This wall parts a robot's battery bay from its left chain room. Origin: hull middle, mid-height; x forward. Belly and deck lie 84 mm apart, screwed at x ±44, ±128; end plates 388, screwed at height -30. The belly has two mortises for this wall, 24.1 x 6.3 and 3 deep, at x ±86.

Bay side: flanged bearings 14 x 5 at (0, -25) and (167.5, -23), 310 N each; gearmotor plate with shaft at (-167.5, -23), four screw heads 2.2 high on a 16 mm square, M4 screws at (-141.5, -34), (-141.5, -15), (-159.5, 0), 5 mm dowels at (-141.5, 0), (-178, 0); battery dock, M3 at x -3 and 41, heights -10 and 8; terminal block, M3 at (166, 0.5), (166, 29.5); relay, M4 at (118, 30).

Chain side, M3: switch bracket (-48, 25), (-80, 25); clips (90, 23), (-10, 23). Two wires cross near (140, 15).

Nuts need 8 mm under the deck at x 0 and ±168, 10 mm behind the end plates at heights ±16. 300 a year.

Nearly everything here is a hole in a flat wall, so I rout it from 6 mm ABS sheet. That gives M3 threads two diameters of depth, and the fittings need few nuts.

The bearing seats are 13.92 mm, a press fit with a lead-in from the bay. The dowel holes are 4.95 mm, so the dowels stay in this wall and other plates slide over them.

Round the motor shaft, the hole is 16 mm. The motor can then be tilted as it is drawn back into the bay. A pocket 26 mm square and 2.7 mm deep takes the four screw heads, so the motor plate lies flat.

Two tenons, 24 mm long and 2.5 mm high, place the wall in the belly. Notches at their roots take the cutter's radius, so the shoulders seat.

The edges are notched for the nuts, and have pilot holes for the hull's screws. The wires pass through a 14 mm window.

The part in build123d (millimetres):

```python
"""Left inner wall.

It lies on its chain side, with the bay face at z = 6; x runs forward and y up, from the hull's middle.
In the hull's own places, which the constants give, x runs aft and z is the height over the ground.
"""

from build123d import *

LEFT, RIGHT = -1, 1
SIDES = (LEFT, RIGHT)
BOTH = (-1, 1)
M3 = 3
M4 = 4
M4_CLEAR = 4.5
SHEET = 6
ROOM = 84  # between belly and deck
MID_Z = 97
CEILING_Z = MID_Z + ROOM / 2
END_X = 197
CORNER_R = 1.6  # inside corners are left round by the cutter
BLEND_R, TIP_R = 2, 4
SLOT_W, SLOT_L = 2, 5
SLOT_SINK, PILOT_D, PILOT_DEEP = 4, 2.3, 8.6  # the slot's depth in the sheet, and the hole drilled on from it
WALL_SCREWS_X = (-128, -44, 44, 128)
CORNER_SCREW = 30  # under MID_Z
TENON_X, TENON_L, TENON_H, TENON_LEAD_IN = 86, 24, 2.5, 0.6  # two under each inner wall
TENON_RELIEF = (4, 2)
DOWEL_TIGHT = 4.95
PORT_OUTER = 32
DECK_PORT_X = 168
PORT_RELIEF, PORT_RELIEF_DEEP = 22, 8  # room for nut plates and screw ends in the top of the inner walls
NUT_ROOM, NUT_ROOM_DEEP = 12, 10  # notches in the ends of the inner walls, behind the end ports
WHEELBASE = 167.5  # 21 pitches of chain less 0.5 of slack, which the ABS takes up when it is hot
CENTRE_DROP = 2  # the middle axles lie lower, so that the robot turns easily
TYRE_R = 72
BEARING_D = 14
SEAT_PRESS, SEAT_CHAMFER = 0.08, 0.3  # press fit for the bearings, whose flanges an E-clip keeps seated
SEAT_D = BEARING_D - SEAT_PRESS
MOTOR_PLATE_SCREWS, DOWELS = [(-26, -11), (-26, 8), (-8, 23)], [(-26, 23), (10.5, 23)]
SHAFT_WAY, HEAD_ROOM, HEAD_ROOM_DEEP = 16, 26, 2.7  # in the wall: the motor's shaft swings out through the one, the other takes the heads of the motor's screws
RELIEF_R = 4
PACK_X, PACK_Z = -27, 96
DOCK_SCREWS = [(x, y) for x in (-30, 14) for y in (-9, 9)]
SWITCH_X = 64
BRACKET_SCREW_X, BRACKET_SCREW_DOWN = 16, 17
CONTROLLERS_X, CONTROLLER_Z = (-104, -46), 96
BOARD_SCREWS = [(i * 22, j * 16) for i in BOTH for j in BOTH]
RECEIVER_X = 36
RECEIVER_Z = 99
RECEIVER_SCREW = (-14, 20)
LOOM_Z = 112
RELAY_X = -118
RELAY_Z = 90
RELAY_SCREW_UP = 37
SPLIT_X = -166
SPLIT_Z = LOOM_Z
SPLIT_EAR = 14.5
CLAMP_REACH = 8
CLAMP_RUNS = {LEFT: ((-90, 10), 112), RIGHT: ((14, 110), 60)}  # places along each wall, and height
CABLE_WAYS = {LEFT: [(-140, 112, 14, 14)], RIGHT: [(-156, LOOM_Z, 26, 16), (-75, 126, 26, 12)]}  # x, z, length, height
CABLE_WAY_R = 5
WHEELS = [(side, x) for side in SIDES for x in (-WHEELBASE, 0, WHEELBASE)]


def axle_z(x):
    return TYRE_R + (CENTRE_DROP if x else 0)


def rounded(corners, radius=0):
    """A sketch of a polygon; a corner is (x, y), or (x, y, its own radius)."""
    with BuildSketch() as outline:
        Polygon(*[corner[:2] for corner in corners], align=None)
        for x, y, *own in corners:
            if size := own[0] if own else radius:
                fillet(outline.vertices().sort_by_distance((x, y, 0))[0], size)
    return outline.sketch


def screw_slots(mouths):
    """Slots and pilot holes that run in from an edge; a mouth is (x, y, angle of the slot)."""
    with BuildPart() as slots:
        with BuildSketch(Plane.XY.offset(SHEET)):
            with Locations(*[Location((x, y), angle) for x, y, angle in mouths]):
                SlotOverall(2 * SLOT_L, SLOT_W)
        extrude(amount=-SLOT_SINK)
        with Locations(*[Location((x, y, SHEET / 2), angle) for x, y, angle in mouths]):
            Cylinder(PILOT_D / 2, 2 * PILOT_DEEP, rotation=(0, 90, 0))
    return slots.part


def circles(centres, d):
    with BuildSketch() as holes:
        with Locations(*centres):
            Circle(d / 2)
    return holes.sketch


SEATS = [(x, axle_z(x) - MID_Z) for side, x in WHEELS if side == LEFT]
WALL_MOTOR, *WALL_SEATS = SEATS  # on each inner wall the motor lies toward its own -x


def round_motor(points, way):
    """Points of the motor plate, on a hull plate whose motor lies toward x = way."""
    return [(way * (WHEELBASE + x), WALL_MOTOR[1] + y) for x, y in points]


DOCK_TAPS = [(PACK_X - x, PACK_Z + y) for x, y in DOCK_SCREWS]
BRACKET_TAPS = [(SWITCH_X + s * BRACKET_SCREW_X, CEILING_Z - BRACKET_SCREW_DOWN) for s in BOTH]
SPLIT_TAPS = [(SPLIT_X, SPLIT_Z + s * SPLIT_EAR) for s in BOTH]
CONTROLLER_TAPS = [(middle + x, CONTROLLER_Z + y) for middle in CONTROLLERS_X for x, y in BOARD_SCREWS]
RECEIVER_TAPS = [(RECEIVER_X + s * RECEIVER_SCREW[0], RECEIVER_Z + s * RECEIVER_SCREW[1]) for s in BOTH]
CLAMP_TAPS = {side: [(x, z + CLAMP_REACH) for x in places] for side, (places, z) in CLAMP_RUNS.items()}
WALL_TAPS = {LEFT: BRACKET_TAPS + SPLIT_TAPS + DOCK_TAPS + CLAMP_TAPS[LEFT], RIGHT: CONTROLLER_TAPS + RECEIVER_TAPS + CLAMP_TAPS[RIGHT]}
RELAY_SCREW = (RELAY_X, RELAY_Z + RELAY_SCREW_UP)
MOTOR_PLATE_TAPS = round_motor(MOTOR_PLATE_SCREWS, -1)


def on_wall(side, points):
    """Points (x, z) of the hull, as they lie on an inner wall whose bay face is up."""
    return [(side * x, z - MID_Z) for x, z in points]


def tenon():
    """The corners of one tenon, toward +x; a notch at each root takes the cutter's radius."""
    edge, (notch, notch_deep) = -ROOM / 2, TENON_RELIEF
    half = [(TENON_L / 2 - TENON_LEAD_IN, edge - TENON_H, 0), (TENON_L / 2, edge - TENON_H + TENON_LEAD_IN, 0), (TENON_L / 2, edge + notch_deep, CORNER_R),
            (TENON_L / 2 + notch, edge + notch_deep, CORNER_R), (TENON_L / 2 + notch, edge, 0)]
    return [(TENON_X - x, y, r) for x, y, r in half[::-1]] + [(TENON_X + x, y, r) for x, y, r in half]


side = LEFT

half, top, low = END_X - SHEET / 2, ROOM / 2, ROOM / 2 - PORT_RELIEF_DEEP
shoulder, back = DECK_PORT_X - PORT_RELIEF, half - NUT_ROOM_DEEP
notches = [(x, s * PORT_OUTER / 2 + way * NUT_ROOM / 2, r) for s in BOTH
           for x, way, r in ((half, -1, 0), (back, -1, TIP_R), (back, 1, TIP_R), (half, 1, 0))]
end = [*tenon(), (half, -top, 0), *notches, (half, low, 0), (shoulder, low, BLEND_R), (shoulder, top, 0), (PORT_RELIEF, top, 0), (PORT_RELIEF, low, BLEND_R)]
with BuildPart() as wall:
    with BuildSketch():
        add(rounded(end + [(-x, y, r) for x, y, r in end[::-1]]))
        for x, z, length, height in CABLE_WAYS[side]:
            with Locations(*on_wall(side, [(x, z)])):
                RectangleRounded(length, height, CABLE_WAY_R, mode=Mode.SUBTRACT)
    extrude(amount=SHEET)
    add(screw_slots([(x, s * top, 90) for x in WALL_SCREWS_X for s in BOTH]), mode=Mode.SUBTRACT)
    add(screw_slots([(s * half, -CORNER_SCREW, 0) for s in BOTH]), mode=Mode.SUBTRACT)
    holes = [(M3, on_wall(side, WALL_TAPS[side])), (M4, MOTOR_PLATE_TAPS), (DOWEL_TIGHT, round_motor(DOWELS, -1)), (SHAFT_WAY, [WALL_MOTOR])]
    for d, centres in holes + ([(M4_CLEAR, on_wall(side, [RELAY_SCREW]))] if side == LEFT else []):
        extrude(circles(centres, d), SHEET, mode=Mode.SUBTRACT)
    with BuildSketch(Plane.XY.offset(SHEET)):
        with Locations(WALL_MOTOR):
            RectangleRounded(HEAD_ROOM, HEAD_ROOM, RELIEF_R)
    extrude(amount=-HEAD_ROOM_DEEP, mode=Mode.SUBTRACT)
    with Locations(*[(x, y, SHEET) for x, y in WALL_SEATS]):
        CounterSinkHole(SEAT_D / 2, SEAT_D / 2 + SEAT_CHAMFER, counter_sink_angle=90)

result = wall.part
```
